- Drives or turns one side chain of a hinged steel belt that lifts chips.
- Chain: pitch 63.5 mm, rollers 20 mm in diameter, 20 mm clear between its plates.
- Shaft: 31.7 mm, 25 rpm, with a parallel key 10 x 8 x 32 mm sunk 5 mm into it. Two wheels share a shaft, their keys in line, and their teeth must be in line as well.
- Belt speed wanted: 8.5 to 10.5 m/min.
- Torque: 210 Nm a shaft, so 105 Nm a wheel.
- Teeth must not stand out beyond the rollers.
- It must not creep along the shaft, and must come off for a new belt.
- Gritty, wet surroundings.
- 160 a year.

Speed fixes the tooth count: 25 rpm x 6 x 63.5 mm = 9.5 m/min. Five teeth would give 7.9 and seven 11.1, both outside the range.

The wheel is cut flat from 19.05 mm plate, which fits the chain's 20 mm gap, and has no hub. Its tips are at 72 mm radius, 1.5 mm inside the rollers' outer edge.

The keyway points at a tooth gap. With the keys in line, both wheels on a shaft then have their teeth in line, and one pattern serves all four places.

An M8 set screw presses on the key. It goes in through that same tooth gap, down a 9 mm hole to 16 mm of thread.

The key bears on 3 x 19 mm of the wheel: 105 Nm at 17.4 mm is 6 kN, or about 106 MPa. C45, quenched and tempered, takes that and wears better at the teeth. The keyway is broached, and the bore ground last.

The model, in FreeCAD:

```python
"""Belt sprocket."""

from math import cos, radians, sin

import FreeCAD as App
import Part
from FreeCAD import Vector

T19 = 19.05
BREAK = 1
BELT_PITCH = 63.5
BELT_TEETH = 6
ROLLER_D = 20
BELT_R = BELT_PITCH / 2 / sin(radians(180 / BELT_TEETH))
SHAFT_D = 31.75
WHEEL_TIP = 72
KEY_W = 10
KEY_TOP = 19.2


def toothed(teeth, pitch_r, tip_r, roller, thick):
    """A chain wheel about z = 0, with a tooth gap on +x."""
    r, flank = roller / 2 + 0.3, radians(35)
    x, y = -r * sin(flank), r * cos(flank)
    dx, dy = roller * cos(flank), roller * sin(flank)
    start, end = Vector(x, y, 0), Vector(x, -y, 0)
    low, high = Vector(x + dx, -y - dy, 0), Vector(x + dx, y + dy, 0)
    outline = Part.Wire([
        Part.Arc(start, Vector(-r, 0, 0), end).toShape(),
        Part.LineSegment(end, low).toShape(),
        Part.LineSegment(low, high).toShape(),
        Part.LineSegment(high, start).toShape(),
    ])
    gap = Part.Face(outline).extrude(Vector(0, 0, thick))
    gap.translate(Vector(pitch_r, 0, -thick / 2))
    wheel = Part.makeCylinder(tip_r, thick, Vector(0, 0, -thick / 2))
    for i in range(teeth):
        wheel = wheel.cut(gap.rotated(Vector(0, 0, 0), Vector(0, 0, 1), i * 360 / teeth))
    return wheel


def drill(d, depth):
    return Part.makeCylinder(d / 2, depth, Vector(BELT_R, 0, 0), Vector(-1, 0, 0))


def blind(d, depth):
    end = BELT_R - depth
    tip = Part.makeCone(d / 2, 0, 0.3 * d, Vector(end, 0, 0), Vector(-1, 0, 0))
    return drill(d, depth).fuse(tip)


bore = Part.makeCylinder(SHAFT_D / 2, 2 * T19, Vector(0, 0, -T19))
csk_r = SHAFT_D / 2 + BREAK
csk = Part.makeCone(csk_r, 0, csk_r, Vector(0, 0, T19 / 2), Vector(0, 0, -1))
keyway = Part.makeBox(KEY_TOP, KEY_W, 100, Vector(0, -KEY_W / 2, -50))

wheel = (
    toothed(BELT_TEETH, BELT_R, WHEEL_TIP, ROLLER_D, T19)
    .cut(bore)
    .cut(csk)
    .cut(keyway)
    .cut(drill(8, BELT_R - KEY_TOP))
    .cut(blind(9, BELT_R - KEY_TOP - 16))
    .removeSplitter()
)

result = wheel
Part.show(result)
```
